A robot's radios need a level place behind its sign, and the top of that sign needs a prop. Take x from the robot's middle, y forward from the sign's inner face, and heights from the level on which the radios stand. The sign has 4.5 mm holes at x = ±173.5, 13 mm down. Two masts, 20 mm wide with a slot for M5, stand at x = ±85 with their rear faces at y = 196.5, and are to be used at the same height.

A video sender of 0.27 kg stands on a 15 mm stud at (-3, 46.5), held by one 1/4-20 screw from below. A receiver has M3 threads at (89, 51.5) and (117, 51.5), a gyro at (-106, 41.5) and (-106, 61.5). Somebody may lean on the sign with 50 N. One a year, indoors.

The shelf is a tray and a strut at once, so it has to join four upright faces. One sheet of 5052-H32, 2 mm thick, does this with four ears bent down: 15 mm wide at the sign and 20 mm at the masts. Each is 23 mm deep, with its hole 13 mm below the top. All bends go the same way, with a 2 mm inside radius.

The outline narrows from 362 mm at the sign to 190 mm at the masts, so it follows the load from one pair of ears to the other. A large window toward the masts and two smaller ones beside the sender take out weight between the screw points.

If 50 N pushes the sign, each rear ear takes 25 N about 12 mm below the sheet's middle. That is 300 N mm on 15 x 2² / 6 = 10 mm³, or 30 MPa, well within this alloy.

CAD program (CadQuery, mm):

```python
"""Sender shelf. Spans from the sign to the masts, its top at z = 0; y counts from the robot's middle, which puts the sign's inner face at y = -386.5."""

import math

import cadquery as cq

SIDES = (-1, 1)
CLEAR = {2.9: 3.4, 3: 3.4, 4: 4.5, 5: 5.5, 6: 6.6, 6.35: 6.8}
TRIPOD = 6.35  # 1/4-20 UNC camera thread, ISO 1222
SHEET = 2
BEND_R = 2
P = 20
HALF = P / 2
FRAME = 375  # middle to the centre line of the outer rails
CROSS_Y = 180
MAST_X = 85
UPRIGHT = 15
UPRIGHT_X = 173.5
HOLDER_DEPTH = 22
UPRIGHT_Y = -FRAME - HALF - HOLDER_DEPTH / 2
BOARD_SCREWS_Z = (341, 646)
BOARD_Y = UPRIGHT_Y + UPRIGHT / 2
DESK_TOP, DESK_EAR = 659, 23
DESK_Y = (BOARD_Y + SHEET, -CROSS_Y - HALF)
SENDER_AT = (-3, -340)
RECEIVER_AT, GYRO_AT = (103, -335), (-106, -335)
UNIT_SCREW = 14  # half the pitch of the receiver's two screws


def shifted(points, by):
    return [(x + by[0], y + by[1]) for x, y in points]


def ear(x, width, y, z, out, rise, reach):
    """Tab bent up (rise 1) or down (-1) from the edge y of a sheet whose outer face lies at z; out is the way the edge looks."""
    outer = BEND_R + SHEET
    end = rise * (reach - outer)
    diagonal = math.sqrt(0.5)
    return (
        cq.Workplane("YZ", origin=(x - width / 2, y, z + rise * outer))
        .moveTo(0, -rise * outer)
        .threePointArc((out * outer * diagonal, -rise * outer * diagonal), (out * outer, 0))
        .lineTo(out * outer, end)
        .lineTo(out * BEND_R, end)
        .lineTo(out * BEND_R, 0)
        .threePointArc((out * BEND_R * diagonal, -rise * BEND_R * diagonal), (0, -rise * BEND_R))
        .close()
        .extrude(width)
    )


UNIT_SCREWS = [(-UNIT_SCREW, 0), (UNIT_SCREW, 0)]
DESK_EDGES = (DESK_Y[0] + BEND_R + SHEET, DESK_Y[1] - BEND_R - SHEET)
DESK_SCREW = DESK_TOP - BOARD_SCREWS_Z[1]
GYRO_SCREWS = [(0, -10), (0, 10)]

rear, front = DESK_EDGES
wide, narrow = UPRIGHT_X + UPRIGHT / 2, MAST_X + HALF
half = [(wide, rear), (wide, rear + 12), (135, rear + 75), (narrow, front - 20), (narrow, front)]

window = (
    cq.Workplane("XY")
    .polyline([(-105, rear + 84), (105, rear + 84), (74, front - 18), (-74, front - 18)])
    .close()
    .extrude(-SHEET)
    .edges("|Z")
    .fillet(10)
)
sender_windows = (
    cq.Workplane("XY")
    .pushPoints([(x, SENDER_AT[1]) for x in (-58, 48)])
    .rect(46, 54)
    .extrude(-SHEET)
    .edges("|Z")
    .fillet(10)
)

part = (
    cq.Workplane("XY")
    .polyline([*half, *[(-x, y) for x, y in half[::-1]]])
    .close()
    .extrude(-SHEET)
    .cut(window)
    .cut(sender_windows)
    .pushPoints([SENDER_AT])
    .hole(CLEAR[TRIPOD])
    .pushPoints([*shifted(UNIT_SCREWS, RECEIVER_AT), *shifted(GYRO_SCREWS, GYRO_AT)])
    .hole(CLEAR[3])
)

for side in SIDES:
    part = part.union(ear(side * UPRIGHT_X, UPRIGHT, rear, 0, -1, -1, DESK_EAR))
    part = part.union(ear(side * MAST_X, P, front, 0, 1, -1, DESK_EAR))

upright_holes = (
    cq.Workplane("XZ", origin=(0, DESK_Y[0], 0))
    .pushPoints([(side * UPRIGHT_X, -DESK_SCREW) for side in SIDES])
    .circle(CLEAR[4] / 2)
    .extrude(-SHEET)
)
mast_holes = (
    cq.Workplane("XZ", origin=(0, DESK_Y[1], 0))
    .pushPoints([(side * MAST_X, -DESK_SCREW) for side in SIDES])
    .circle(CLEAR[5] / 2)
    .extrude(SHEET)
)

result = part.cut(upright_holes).cut(mast_holes)
```
